This part ends a spray gun's 12 mm barrel pipe and plugs into the lance. From the pipe's end face forward, the pipe (M12 x 1, 6 mm bore, 3 mm plain nose) reaches back from 0; the lance's socket, 14 mm in bore and 12 mm deep, starts at 5 mm. A loose M22 nut, slipped on from the pipe side before the part is screwed on, pulls the two together: its hole is 16.8 mm, followed by a 20.5 mm room 3 mm deep that ends at 5 mm, and it hides the outside from any spanner. Sealing, at up to 265 bar, is by an 11 x 1.8 mm O-ring of 90 Shore A NBR in the socket and by anaerobic sealant on the pipe's thread, which also locks it; 20,000 a year.

Pressure in the 14 mm socket drives lance and gun apart with 154 mm² × 26.5 MPa = 4.1 kN, and the nut returns that through a collar on this part. I make the collar 19.6 mm across and 3 mm thick. The nut bears on it with about 51 MPa, which brass accepts.

Behind the collar a 16.5 mm body passes through the nut and takes the pipe, whose nose lands on a floor 13 mm deep. Ahead, a 13.94 mm spigot reaches 10 mm into the 12 mm socket, so the lance seats on the collar and not on the tip. Its groove is 11.1 mm in diameter and 2.5 mm wide, which squeezes the O-ring by about a fifth.

With the nut in the way, no flats outside could be reached. I broach the forward bore to a 6 mm hexagon, so a key through the front tightens the part. It is turned from brass bar, with spigot and groove in one holding.

The part in CadQuery (millimetres):

```python
"""Gun spigot. z runs forward from its rear end; the pipe's end face lies at z = 13."""

import math

import cadquery as cq

PIPE_SEAT = 13
PIPE_TAP = 11.3
KEY_SOCKET = 6  # across flats

# outside and bore, both as (diameter, z) points
OUTSIDE = [(16.5, 0), (16.5, 15), (19.6, 15), (19.6, 18), (13.94, 18), (13.94, 23), (11.1, 23), (11.1, 25.5), (13.94, 25.5), (13.94, 27.2), (13, 28)]
BORE = [(12, 0), (12, PIPE_TAP), (11, PIPE_TAP), (11, PIPE_SEAT), (0, PIPE_SEAT), (0, 28)]

piece = (
    cq.Workplane("XZ")
    .polyline([(d / 2, z) for d, z in [*OUTSIDE, *BORE[::-1]]])
    .close()
    .revolve(360, (0, 0), (0, 1))
)

hexagon = (
    cq.Workplane("XY", origin=(0, 0, PIPE_SEAT))
    .polygon(6, KEY_SOCKET / math.cos(math.pi / 6))
    .extrude(40)
)

result = piece.cut(hexagon)
```
